- One of two side arms that hold a tool cartridge out in front of a gantry's vertical slide.
- Datum: the slide's mounting face, at mid-height of the arm; distances run outward from it.
- The inner face lies 53 mm from the cartridge's centreline. The cartridge has three M4 threads, 153 mm out, at 0 and ±27 mm in height, and needs flat contact there.
- At the mounting face, two M4 screws come from behind, 23 mm above and below the datum, 57 mm from the centreline.
- A cross plate joins both arms along their lower edges, 33 mm below the datum, with M3 screws 83 and 131 mm out.
- The arms share 5 kg at the cartridge screws, with 5 m/s² in any direction.
- Screw heads may not stand out at the side, where hands pass. 100 a year.

I mill the arm from 6061 plate, 161 x 66 x 8 mm, and anodise it. The length carries it 8 mm past the cartridge screws. The 66 mm height puts the lower edge where the cross plate wants it and leaves 6 mm beyond the outer screws' centres.

The threads decide the thickness. M4 screws enter the end of the plate, and 8 mm leaves 2 mm of metal on each side of them; 6 mm would leave 1 mm. Load hardly counts. Half of 5 x (9.81 + 5) = 74 N at 153 mm is 5.7 N m, and 5,700 / (8 x 66² / 6) is 1 MPa. The upper end screw, 56 mm above the lower edge, holds about 100 N.

The cartridge screws sit in counterbores 4 mm deep, as high as an M4 head, so the outside stays flush. Sideways the arm is thin, and the cross plate on its lower edge ties it to its partner.

The part in CadQuery (millimetres):

```python
"""Near cheek, one of the two side arms.
x runs down, with the arm's mid-height at x = 55; y runs from the cartridge's centreline; z runs outward, with the mounting face at z = 10."""

import cadquery as cq

PITCH = {3: 0.5, 4: 0.7, 5: 0.8, 6: 1.0, 8: 1.25, 12: 1.75}
TAP_DRILL = {3: 2.5, 4: 3.3, 5: 4.2, 6: 5.0, 8: 6.8, 12: 10.2}
CLEARANCE = {3: 3.4, 4: 4.5, 5: 5.5, 6: 6.6, 8: 9.0, 12: 14.0}
COUNTERBORE = {3: 6.0, 4: 7.6, 5: 9.5, 8: 15.0}


def pair(half, middle=0):
    return [middle - half, middle + half]


PLATE_T = 10
CHEEK_X, CHEEK_L, CHEEK_T, CHEEK_OUT, CHEEK_HOLES, CHEEK_HOLE_SETBACK = (22, 88), 161, 8, 61, 27, 8
CHEEK_SCREW_HALF, TOOL_FLOOR_SCREW_Z = 23, (93, 141)
CHEEK_MIDDLE, CHEEK_Y = sum(CHEEK_X) / 2, CHEEK_OUT - CHEEK_T / 2


def tapped(size, depth):
    """Sizes of a blind tapped hole for cboreHole: the thread, with the tap drill running on below it."""
    return TAP_DRILL[size], size, depth, depth + 2 * PITCH[size]


tip_z = PLATE_T + CHEEK_L - CHEEK_HOLE_SETBACK
tip = [(tip_z, x) for x in [CHEEK_MIDDLE, *pair(CHEEK_HOLES, CHEEK_MIDDLE)]]
cheek_screws = [(CHEEK_Y, x) for x in pair(CHEEK_SCREW_HALF, CHEEK_MIDDLE)]
tool_floor_screws = [(CHEEK_Y, z) for z in TOOL_FLOOR_SCREW_Z]

plate = (
    cq.Workplane("XY", origin=(CHEEK_X[0], CHEEK_OUT - CHEEK_T, PLATE_T))
    .box(CHEEK_X[1] - CHEEK_X[0], CHEEK_T, CHEEK_L, centered=False)
    # counterbored holes at the tip, from the outer face
    .copyWorkplane(cq.Workplane("ZX", origin=(0, CHEEK_OUT, 0)))
    .pushPoints(tip)
    .cboreHole(CLEARANCE[4], COUNTERBORE[4], 4)
    # tapped holes in the mounting face
    .copyWorkplane(cq.Workplane("YX", origin=(0, 0, PLATE_T)))
    .pushPoints(cheek_screws)
    .cboreHole(*tapped(4, 13))
    # tapped holes for the tool floor
    .copyWorkplane(cq.Workplane("YZ", origin=(CHEEK_X[1], 0, 0)))
    .pushPoints(tool_floor_screws)
    .cboreHole(*tapped(3, 9))
)

result = plate
```
